This is the middle bone of a prosthetic index finger. Datum: the middle joint's axis; x runs 21 mm to the end joint's axis, y toward the palm, z toward the thumb.

The neighbours are 17.5 mm wide and deep at the middle joint, with their backs 7 mm from the axis. At the end joint they are 16 mm, with backs at 6.7 mm. An elastic link joins each. Its web, 1.2 × 13 mm, passes through the axis. It ends in a 2.9 mm bead in this part, 5.4 mm from the axis, with two 3.8 mm rings 3 mm either side of the middle. Links go in from the thumb's side.

At rest the joints are bent 17° and 8°. They close 80° and 60° further; the end joint must not open past rest, and the proximal bone stops the middle one. A 0.7 mm nylon line passes 4.3 and 4 mm palm-side of the axes, pulling up to 35 N.

Forty a year.

At 40 a year this is a PLA print. The shape follows from standing it on the sloping face at its end joint, so that nothing needs support.

Both ends are cut back on the palm side as half a wedge, sharing the 80° and 60° with the neighbours, so that the faces meet when the finger is shut. On the back only a 0.5 mm seam remains. A pad 5 mm wide in the end joint's seam meets the fingertip and stops it from opening past rest.

Each link sits in a keyhole: a 3 mm hole for the bead, with grooves that its rings snap into. The hole is open toward the thumb and closed by a floor of about 2 mm at one end and 1.5 mm at the other. Rounded lips let the web roll as it bends.

The line runs in a 2 mm channel that curves out at both mouths over a 1.5 mm radius. The sloping faces would cut a 2.5 mm curve, centred just outside them, off after 43° at the middle joint and 23° at the end joint, where a shut joint turns the line 51° and 31°, so in the last 15° or so of closing it would bend by up to 8° over a sharp edge under load. The smaller curves are centred 0.25 mm inside the faces, along the bone, and last for 55° and 37°, so the line leaves them before their edge. It bends more tightly on them, but still over four times its own radius.

The same curve, 1.5 mm and centred 0.25 mm inside the face, is asked of the designers of the proximal bone and the fingertip for their mouths at these joints. If theirs stayed at 2.5 mm and were cut off, the line would bend by up to 13° over their edges.

The part in build123d (millimetres):

```python
"""Index medial, as it is printed: it stands on its sloping face at the end joint, which lies on z = 0, with x toward the thumb.
The sizes below are laid out from the middle joint's axis, and the part is turned onto that face at the end."""

import math
from bisect import bisect
from itertools import accumulate
from build123d import *

FIT = 0.2
LEAD_IN = 0.4
DIGITS = {"Index": ((92.5, -10, 27.5), (28.5, 21, 17.5), (7, 17, 8), (19, 17.5, 16, 14.5)),
          "Middle": ((93, -11, 8), (29.5, 23, 20.5), (11, 5, 8), (18, 17.5, 16, 15)),
          "Ring": ((87.5, -10, -11), (31, 21, 20), (13, 9, 9), (18, 17, 15.5, 14.5)),
          "Little": ((80, -8, -28.5), (23, 19, 18), (1, 4, 4), (16, 15, 14.5, 14)),
          "Thumb": ((49.5, 37, 12), (30, 25), (0, -4), (23, 19.5, 20))}
THUMB_TWIST = -35
FINGER_SWINGS, THUMB_SWINGS = (80, 80, 60), (60, 70)
BACK_DEPTH, BACK_FLAT = 7, 0.04  # from a hinge to the back of its digit; the depth of the flat there, as a share of the girth
SEAM, SEAM_LEAN = 0.5, 20  # each seam leans toward the wrist
SEAM_LIP, JAW_TIP = 0.7, 0.4  # seams and the keyholes' jaws end blunt
WEDGE_BEHIND = 1.2  # between two segments the wedge starts behind the link, so that both jaws of the keyhole end in the face that the segment is printed on
STOP_Y, STOP_W, STOP_RAMP, STOP_PLAY = (-3.6, -5.2), 5, 2, 0.05  # a pad in each seam, which the open joint is pressed against; it grows out of a ramp on the printer
TIP_DOME, TIP_POINT = 0.75, 0.36  # as shares of the girth: a tip's rounding, and its point's distance from the back
NAIL_FROM, NAIL_W, NAIL_SHORT, NAIL_DEPTH = 0.42, 0.6, 2, 0.4  # as shares of a tip's length and girth; from its end; depth
BEAD_D = 3
BEAD_X = 5.4
WEB_T = 1.2
LINK_FREE = 3.6
KEYHOLE_MOUTH_D = 3.6
LINK_W, RING_Z, RING_GRIP, RING_R = 13, 3, 0.8, 0.5  # two rings on each bead snap into grooves, and keep it in its keyhole
BEAD_FLANK = 25  # each bead runs out into the back of the web, so that its keyhole has a sloping roof on the printer, and no hanging lip
KEYHOLE_FLOOR = 1.3  # in a slim joint the link sits off centre, to leave this floor
HOOD_Y = 3.8
HOOD_BACK = 10
HOOD_BEARS, HOOD_FALL = (1.8, 8.5), 1.5  # the hood stops on the palm between these distances behind its hinge; further back the floor falls away
FINGER_LEVERS, THUMB_LEVERS = (7.5, 4.3, 4), (10.5, 8)  # from each hinge to the taut tendon: the knuckle, which has the longest arm, gets the longest lever
CHANNEL_D, FAIRLEAD_R = 2, 1.5  # tendon channels, and the radius that the tendon runs over at each mouth
KNOT_HOLLOW, KNOT_BACK, KNOT_FLOOR, KNOT_BAR = (7, 4.5), 7, 1.4, 2.2  # in each tip the tendon is tied round a bar
TENDON_D = 0.7  # nylon fishing line, 270 N: it stretches 0.3 mm a newton, and so is the spring between servo and grip
LOW = (Align.CENTER, Align.CENTER, Align.MIN)
SIDES = (1, -1)


def between(rows, x):
    """The row at x, on curves that pass through the given rows and never overshoot them."""
    rates = [[(v - u) / (b[0] - a[0]) for u, v in zip(a, b)] for a, b in zip(rows, rows[1:])]
    slopes = [rates[0], *([2 * p * q / (p + q) if p * q > 0 else 0 for p, q in zip(a, b)] for a, b in zip(rates, rates[1:])), rates[-1]]
    k = min(max(bisect([r[0] for r in rows], x) - 1, 0), len(rows) - 2)
    h = rows[k + 1][0] - rows[k][0]
    t = (x - rows[k][0]) / h
    return [(1 + 2 * t) * (1 - t) ** 2 * a + t * (1 - t) ** 2 * h * p + t * t * (3 - 2 * t) * b + t * t * (t - 1) * h * q for a, b, p, q in zip(rows[k], rows[k + 1], slopes[k], slopes[k + 1])]


def steps(start, end, count):
    return [start + (end - start) * k / count for k in range(count + 1)]


def evenly(points, count):
    """Points at even steps along a line of points."""
    run = [0, *accumulate((b - a).length for a, b in zip(points, points[1:]))]
    spots = [(bisect(run, s) - 1, s) for s in steps(0, run[-1], count)[1:-1]]
    return [points[0], *(points[i] + (points[i + 1] - points[i]) * ((s - run[i]) / (run[i + 1] - run[i])) for i, s in spots), points[-1]]


def section(x, y0, y1, z0, z1, above, below, mid):
    """A full oval across X, y0 to y1 wide at height mid, z0 to z1 high."""
    y, half, edges = (y0 + y1) / 2, (y1 - y0) / 2, []
    for high, power in ((z1 - mid, above), (z0 - mid, below)):
        fine = [Vector(x, y + half * math.copysign(abs(math.cos(t)) ** (2 / power), math.cos(t)), mid + high * round(math.sin(t), 12) ** (2 / power)) for t in steps(0, math.pi, 120)]
        points = evenly(fine, 12)
        step = math.copysign((points[1] - points[0]).length, high)
        edges.append(Edge.make_spline(points, [Vector(0, 0, step), Vector(0, 0, -step)], parameters=list(range(13)), scale=False))
    return Wire(edges)


def round_body(rows, count, tip=0):
    """A loft through rows (x, y0, y1, z0, z1, fullness); tip: the length of a dome on its end."""
    laid = [between(rows, x) for x in steps(rows[0][0], rows[-1][0], count)]
    x, y0, y1, z0, z1, n = rows[-1]
    for turn in (18, 36, 52, 66, 80) if tip else ():
        f, y = math.cos(math.radians(turn)), y0 + (y1 - y0) * TIP_POINT
        laid.append((x + tip * math.sin(math.radians(turn)), y + (y0 - y) * f, y + (y1 - y) * f, z0 * f, z1 * f, n))
    return Solid.make_loft([section(x, y0, y1, z0, z1, n, n, (z0 + z1) / 2) for x, y0, y1, z0, z1, n in laid])


def point(place, x=0, y=0, z=0):
    return (place * Pos(x, y, z)).position


def way(place, x=0, y=0, z=0):
    return (point(place, x, y, z) - point(place)).normalized()


def digit_sizes(digit):
    """The swing of each hinge, and the tendon's distance from it."""
    return (THUMB_SWINGS, THUMB_LEVERS) if digit == "Thumb" else (FINGER_SWINGS, FINGER_LEVERS)


def link_entry(digit, k):
    """The side from which a link is pushed in: from the thumb's edge of the hand; into the palm, all but the index's go from the other edge."""
    return (-1 if digit == "Thumb" else 1) * (-1 if k == 0 and digit != "Index" else 1)


def link_shift(digit, k):
    return link_entry(digit, k) * max(LINK_W / 2 + KEYHOLE_FLOOR - DIGITS[digit][3][k] / 2, 0)


def back_depth(girth):
    return min(BACK_DEPTH, 0.42 * girth)


def wedge(digit, k):
    """How far behind its hinge a wedge starts, the slope of its faces, which meet at their edges when the joint is shut, and the slope of its seam.
    At an end joint the seam lies in line with the tip's wedge face, so that the tip has one flat face to be printed on."""
    swings, girth = digit_sizes(digit)[0], DIGITS[digit][3][k]
    behind, depth = WEDGE_BEHIND if k else 0, girth - back_depth(girth)
    slope = math.tan(math.radians(swings[k] / 2)) * depth / (depth + behind)
    return behind, slope, slope if k == len(swings) - 1 else math.tan(math.radians(SEAM_LEAN))


def segment_hinges(digit, k):
    """The places of the hinges at a segment's root and far end, in its own frame."""
    _, lengths, bends, girths = DIGITS[digit]
    middle = Pos(0, girths[k] / 2 - back_depth(girths[k]), 0)
    twist = middle * Rot(THUMB_TWIST if (digit, k) == ("Thumb", 0) else 0, 0, 0) * middle.inverse()
    return twist * Rot(0, 0, -bends[k] / 2), Pos(lengths[k], 0, 0) * Rot(0, 0, (*bends, 0)[k + 1] / 2)


def bead_outline(side, grow=0):
    r, half, a = (BEAD_D + grow) / 2, (WEB_T + grow) / 2, math.radians(BEAD_FLANK)
    with BuildSketch() as outline:
        Circle(r)
        Polygon(*[(0, 0), (-side * (r - half * math.cos(a)) / math.sin(a), -half), (-side * r * math.sin(a), -r * math.cos(a))][::side], align=None)
    return outline.sketch


def keyhole(digit, k, reach=16):
    """The link's seat: open to one side with a lead-in, with a floor to stop on, grooves for the rings, and round lips for the web to roll onto."""
    entry, half, free, (behind, slope, _) = link_entry(digit, k), WEB_T / 2, LINK_FREE / 2, wedge(digit, k)
    lip = free / math.tan(math.radians(max(FINGER_SWINGS) / 2)) - half
    x, y, shift = free - lip * math.sin(math.radians(60)), half + lip / 2, link_shift(digit, k)
    with BuildPart() as tool:
        with BuildSketch(Plane.XY.offset(shift - entry * LINK_W / 2)):
            with BuildLine():
                Polyline((-free, half), (-BEAD_X, half), (-BEAD_X, -half), (BEAD_X, -half), (BEAD_X, half), (free, half))
                TangentArc((free, half), (x, y), tangent=(-1, 0))
                TangentArc((-free, half), (-x, y), tangent=(1, 0))
                Line((x, y), (-x, y))
            make_face()
            for side in SIDES:
                add(Pos(side * BEAD_X, 0) * bead_outline(side))
            if behind:
                Rectangle(SEAM + 2 * (half + JAW_TIP + behind) * slope, WEB_T + JAW_TIP, align=(Align.CENTER, Align.MIN))
        extrude(amount=entry * (LINK_W / 2 + reach), dir=(0, 0, 1))
        with Locations(*[(x * BEAD_X, 0, shift + z * RING_Z) for x in SIDES for z in SIDES]):
            Torus((BEAD_D + RING_GRIP) / 2 - RING_R, RING_R + FIT / 2)
        with Locations(*[Pos(side * BEAD_X, 0, shift + entry * (LINK_W / 2 + FIT)) * Rot(90 - 90 * entry, 0, 0) for side in SIDES]):
            Cone((BEAD_D - FIT) / 2, KEYHOLE_MOUTH_D / 2, LEAD_IN, align=LOW)
            with Locations((0, 0, LEAD_IN)):
                Cylinder(KEYHOLE_MOUTH_D / 2, reach - LINK_W / 2, align=LOW)
    return tool.part


def hinge_gap(digit, k, side, z0=-16, z1=16, depth=22, scoop=0, stop=False):
    """All that lies beyond a hinge's face: a seam on the back, and half the wedge that lets it close. side: 1 for the farther piece."""
    behind, slope, lean = wedge(digit, k)
    edge = (side * (SEAM / 2 + (depth + behind) * slope), depth)
    lip = back_depth(DIGITS[digit][3][k]) - SEAM_LIP if behind else 15
    with BuildPart() as tool:
        with BuildSketch(Plane.XY.offset(z0)) as gap:
            with BuildLine():
                Polyline(*[(side * SEAM / 2 + (behind - lip) * lean, y) for y in (-16, -lip)], (side * SEAM / 2, -behind), edge, (-side * 45, depth), (-side * 45, -16), close=True)
            make_face()
            if scoop:
                fillet(gap.vertices().sort_by_distance(edge)[0], scoop)
        extrude(amount=z1 - z0, dir=(0, 0, 1))
        if stop:
            with BuildSketch():
                Polygon(*[((y + behind) * lean - SEAM, y) for y in (STOP_Y[0] + STOP_RAMP, STOP_Y[1])], *[((y + behind) * lean + SEAM / 2 - STOP_PLAY, y) for y in STOP_Y[::-1]], align=None)
            extrude(amount=STOP_W / 2, both=True, mode=Mode.SUBTRACT)
    return tool.part


def hood(girth, gap=0):
    """The round hood that covers a knuckle on the back of the hand; with a gap, its recess in the palm."""
    near, far = HOOD_BEARS
    with BuildPart() as tool:
        with BuildSketch(Plane.XZ.offset(0 if gap else HOOD_Y)):
            with Locations((-HOOD_BACK - gap, 0)):
                RectangleRounded(30, girth + (1.2 if gap else -2.8), girth / 2 - 2, align=(Align.MIN, Align.CENTER))
        extrude(amount=15)
        if gap:
            with BuildSketch():  # the keyhole's back jaw
                Polygon((-far, STOP_PLAY - HOOD_Y), (-near, STOP_PLAY - HOOD_Y), (-near, 1), (-HOOD_BACK - 2 * gap, 1), (-HOOD_BACK - 2 * gap, HOOD_FALL - HOOD_Y), align=None)
            extrude(amount=girth, both=True, mode=Mode.SUBTRACT)
    return tool.part


def fairlead(digit, k, side, radius=0, turn=0):
    """About a hinge: the centre of the round that the tendon runs over at a channel's mouth, or a point that far from it, turned toward the hinge."""
    behind, slope, _ = wedge(digit, k)
    y = digit_sizes(digit)[1][k] + TENDON_D / 2 + FAIRLEAD_R
    # The centre lies SEAM / 2 inside the sloping face, so that the tendon leaves the round before the face cuts it off
    return Vector(side * (SEAM + (y + behind) * slope - radius * math.sin(math.radians(turn))), y - radius * math.cos(math.radians(turn)), 0)


def channel(start, end, before=None, after=None):
    """A straight bore that curves toward the grip at its mouths, out to the points before and after it."""
    with BuildPart() as tool:
        with BuildLine() as path:
            Line(start, end)
            if before:
                TangentArc(start, before, tangent=start - end)
            if after:
                TangentArc(end, after, tangent=end - start)
        with BuildSketch(path.wire() ^ 0):
            Circle(CHANNEL_D / 2)
        sweep(path=path.wire())
    return tool.part


def mouth_end(digit, k, side):
    return fairlead(digit, k, side, FAIRLEAD_R + CHANNEL_D / 2, digit_sizes(digit)[0][k] / 2 + 35)


def segment_foot(digit, k):
    """The wedge face that a segment is printed on, with z into the segment: a tip's is at its root, the others' at their far end."""
    root, far = segment_hinges(digit, k)
    hinge, n, side = (root, k, 1) if k + 1 == len(DIGITS[digit][1]) else (far, k + 1, -1)
    behind, slope, _ = wedge(digit, n)
    return hinge * Location(Plane((side * SEAM / 2, -behind, 0), x_dir=(0, 0, 1), z_dir=(side, -slope, 0)))


def tendon_in_segment(digit, k, radius):
    """The ends of the straight between a segment's fairleads, at that radius from them; in a tip it ends at the knot's hollow."""
    (root, far), lengths = segment_hinges(digit, k), DIGITS[digit][1]
    first = point(root, *fairlead(digit, k, 1))
    second = point(far, *fairlead(digit, k + 1, -1)) if k + 1 < len(lengths) else Vector(lengths[k] - KNOT_BACK - KNOT_BAR, fairlead(digit, k, 1).Y + 0.4)
    return [end + (second - first).cross(way(hinge, 0, 0, 1)).normalized() * radius for end, hinge in ((first, root), (second, far))]


digit = "Index"
k = 1

_, lengths, _, girths = DIGITS[digit]
levers = digit_sizes(digit)[1]
length, last, (root, far) = lengths[k], k == len(lengths) - 1, segment_hinges(digit, k)
tip = girths[-1] * TIP_DOME if last else 0

def row(x, girth, waist=0):
    back = back_depth(girth)
    return (x, waist - back - BACK_FLAT * girth, girth - back, waist - girth / 2, girth / 2 - waist, 2.4)

mean = (girths[k] + girths[k + 1]) / 2
rows = [row(-HOOD_BACK - 1 if k == 0 else -5, girths[k]), row(2, girths[k])]
rows += [row(length - tip, girths[-1])] if last else [row(length / 2, mean, 0.4), row(length - 2, girths[k + 1]), row(length + 3, girths[k + 1])]
fall = back_depth(girths[k]) - back_depth(girths[k + 1])
skin = round_body(rows, 5 if last else 9, tip).split(Plane((0, -back_depth(girths[k]), 0), z_dir=(-fall, length, 0)))  # the flat on its back
root_gap = hinge_gap(digit, k, 1)
if k == 0 and digit != "Thumb":
    root_gap -= hood(girths[0])
if last:
    with BuildPart() as nail:
        with BuildSketch(Plane.XZ):
            with Locations((NAIL_FROM * length, 0)):
                RectangleRounded((1 - NAIL_FROM) * length - NAIL_SHORT, NAIL_W * girths[-1], 0.22 * girths[-1], align=(Align.MIN, Align.CENTER))
        extrude(amount=BACK_DEPTH + 1)
        add(Pos(-NAIL_DEPTH / 2, NAIL_DEPTH, 0) * skin, mode=Mode.SUBTRACT)
    with BuildPart() as knot:
        with BuildSketch(Plane.XZ.offset(KNOT_FLOOR - levers[k])):
            with Locations((length - KNOT_BACK, 0)):
                SlotOverall(*KNOT_HOLLOW)
        extrude(amount=-girths[-1])
with BuildPart() as piece, Locations(segment_foot(digit, k).inverse()):
    add(skin)
    with Locations(root):
        add(root_gap, mode=Mode.SUBTRACT)
        add(keyhole(digit, k), mode=Mode.SUBTRACT)
    if last:
        add(nail.part, mode=Mode.SUBTRACT)
        add(knot.part, mode=Mode.SUBTRACT)
    else:
        with Locations(far):
            add(hinge_gap(digit, k + 1, -1, stop=True), mode=Mode.SUBTRACT)
            add(keyhole(digit, k + 1), mode=Mode.SUBTRACT)
    add(channel(*tendon_in_segment(digit, k, FAIRLEAD_R + CHANNEL_D / 2), point(root, *mouth_end(digit, k, 1)), None if last else point(far, *mouth_end(digit, k + 1, -1))), mode=Mode.SUBTRACT)
    if last:
        with Locations((length - KNOT_BACK + 0.5, levers[k] + KNOT_BAR / 2, 0)):
            Cylinder(KNOT_BAR / 2, KNOT_HOLLOW[1] + 1)

result = piece.part
```
